- Carries a satellite receiver on top of a drone's two-legged mast.
- Datum: the centre of the receiver's flat underside, z up; mm.
- Receiver: round, 54 across, 35 g, with a 2.5 lead from the middle of its underside.
- Mast: two 8 mm tubes, leaning 14° to the same side. Their ends are centred 8.5 either side of the datum and 6 below it.
- The receiver has a compass, so no magnetic material.
- Load: a push of up to 20 N when the mast is folded by hand.
- Rain and sun.
- 120 a year.

Both sockets lean alike, so a mould that opens along them would need no side cores, if the lead's hole leant with them. But for 120 a year a mould hardly pays, so I sinter the head in PA12, which is also harmless to the compass. Bare PA12 grows brittle in the sun, so the head is painted, all but its bonded faces.

The dish matches the receiver at 54 mm across, so the whole underside can be bonded. It is 4 mm thick in the middle and thins to 2 mm at the rim, which saves weight at the top of the mast.

Each socket is 12 mm outside and bored 8.4 mm, so 1.8 mm of wall is left round the tube and 0.2 mm for adhesive. It grips the last 12 mm of the tube, about 300 mm² of bond, and its closed end sets the mast's height. A 4 mm hole in the middle takes the lead down between the tubes; it nicks the mouth of one socket.

The part in build123d (millimetres):

```python
"""Mast head. Dish under the satellite receiver.
The origin is at the mast's hinge, z up; the datum, the centre of the receiver's underside, lies at (39.6, 0, 180)."""

import math
from build123d import *

PRINT_GAP = 0.2
MAST_LEAN = 14
MAST_H = 180
MAST_ROD_D = 8
MAST_ROD_PITCH = 17
MAST_ROD_Z = 9
GNSS_D = 54
MAST_HEAD_T = 4


def sin(a):
    return math.sin(math.radians(a))


def cos(a):
    return math.cos(math.radians(a))


def tan(a):
    return math.tan(math.radians(a))


CUT = Mode.SUBTRACT


def outline(corners, radius=0):
    """A face through corners (x, y) or (x, y, radius)."""
    points, ends, arcs = [Vector(*c[:2]) for c in corners], [], []
    for k, (p, c) in enumerate(zip(points, corners)):
        r = c[2] if len(c) > 2 else radius
        a, b = (points[k - 1] - p).normalized(), (points[(k + 1) % len(points)] - p).normalized()
        half = a.get_angle(b) / 2
        ends.append((p + a * r / tan(half), p + b * r / tan(half)))
        if r:
            arcs.append(Edge.make_three_point_arc(ends[-1][0], p + (a + b).normalized() * r * (1 / sin(half) - 1), ends[-1][1]))
    lines = [Edge.make_line(ends[k - 1][1], end[0]) for k, end in enumerate(ends) if (ends[k - 1][1] - end[0]).length > 1e-6]
    face = Face(Wire(lines + arcs))
    return face if face.normal_at().Z > 0 else -face


def turned(profile):
    """The solid of revolution about z of a profile of (radius, z)."""
    return Solid.revolve(Plane.XZ * outline(profile), 360, Axis.Z)


def rod(d, start, end):
    """A cylinder between two points."""
    start, end = Vector(start), Vector(end)
    return Solid.make_cylinder(d / 2, (end - start).length, Plane(start, z_dir=end - start))


def mast_rods():
    return [Pos(x - 1.5, 0, MAST_ROD_Z) * Rot(0, MAST_LEAN, 0) for x in (-MAST_ROD_PITCH / 2, MAST_ROD_PITCH / 2)]


MAST_ROD_L = round((MAST_H - MAST_HEAD_T - MAST_ROD_Z) / cos(MAST_LEAN)) - 2
MAST_TOP = Pos((MAST_H - MAST_ROD_Z) * tan(MAST_LEAN) - 3, 0, MAST_H)

with BuildPart() as head:
    add(MAST_TOP * turned([(0, 0), (GNSS_D / 2, 0), (GNSS_D / 2, -2), (GNSS_D / 2 - 6, -MAST_HEAD_T), (0, -MAST_HEAD_T)]))
    add([place * rod(MAST_ROD_D + 4, (0, 0, MAST_ROD_L - 12), (0, 0, MAST_ROD_L + 4)) for place in mast_rods()])
    add([place * rod(MAST_ROD_D + 2 * PRINT_GAP, (0, 0, 0), (0, 0, MAST_ROD_L)) for place in mast_rods()], mode=CUT)
    add(MAST_TOP * rod(4, (0, 0, 0), (0, 0, -20)), mode=CUT)

result = head.part
```
